- A trolley draws mains current from a bar under its track. This part reaches down from the trolley and holds the current collector.
- Heights are above the floor. The trolley's side beam runs from 1,145 to 1,245 mm, and its outer face is the datum plane.
- Collector: a 90 x 90 mm foot on the datum plane, centred at 600 mm and facing the track. It has two M6 screws, at 570 and 630 mm.
- Fixed track supports, between 770 and 870 mm high, come within 12 mm of the datum plane. Everything at that height must stay outside the plane.
- The mains cable is clipped at 930 mm by an M6 stud, on a side that faces along the track.
- Drag of the shoes along the track: below 100 N.
- Keep 400 mm free above the floor.
- One per trolley, 40 a year.

The part has to pass outside the track supports and still present a face on the datum plane. A straight upright against the beam's outer face does both, with 12 mm to spare at each support.

It is box section, 110 x 60 x 6, in S235, sawn to 720 mm and welded to the beam. It runs from 480 to 1,200 mm, so the top 55 mm overlap the beam. The wide side takes the collector's foot. The 6 mm wall holds the M6 threads for collector and cable clip directly, so no nuts are needed inside the tube.

Drag acts along the stiff 110 mm direction. At 545 mm below the beam, 100 N bends the arm by about 0.01 mm. The outer wall also has a 25 mm hole near the top.

Neither collector nor cable clip can be fitted to a plain tube, so the arm is drilled and tapped before it is welded on. Measured from the lower end, and each on the middle of its side, it has M6 threads through the wall at 90 and 150 mm on the side toward the track, one more at 450 mm on a narrow side, and the 25 mm hole at 675 mm in the outer wall. That puts the threads at 570, 630 and 930 mm above the floor, where collector and clip need them.

The model, in OpenSCAD:

```openscad
// Collector arm, a sawn tube with its four holes.
//
// x runs up the tube from its lower end, which is 480 mm above the floor; y lies along the track.
// The section is centred on the x axis, so the datum plane is at z = -30, and +z points away from the track.

$fn = 96;

width = 110;
height = 60;
wall = 6;
length = 720;  // sawn length
eps = 0.5;

module rounded_rectangle(width, height, radius) {
    offset(r = radius)
        square([width - 2 * radius, height - 2 * radius], center = true);
}

// The room that the drill leaves; the mouth is at z = 0 and +z points out of it.
module bit(d, depth) {
    translate([0, 0, -depth - eps])
        cylinder(d = d, h = depth + 2 * eps);
}

difference() {
    rotate([90, 0, 90])
        linear_extrude(length)
            difference() {
                rounded_rectangle(width, height, 2 * wall);
                rounded_rectangle(width - 2 * wall, height - 2 * wall, wall);
            }

    // M6 threads are drawn 6 wide: drill 5 and tap
    translate([90, 0, -height / 2]) rotate([180, 0, 0]) bit(6, wall);   // collector, lower screw
    translate([150, 0, -height / 2]) rotate([180, 0, 0]) bit(6, wall);  // collector, upper screw
    translate([450, -width / 2, 0]) rotate([90, 0, 0]) bit(6, wall);    // stud of the cable clip
    translate([675, 0, height / 2]) bit(25, wall);                      // plain hole in the outer wall
}
```
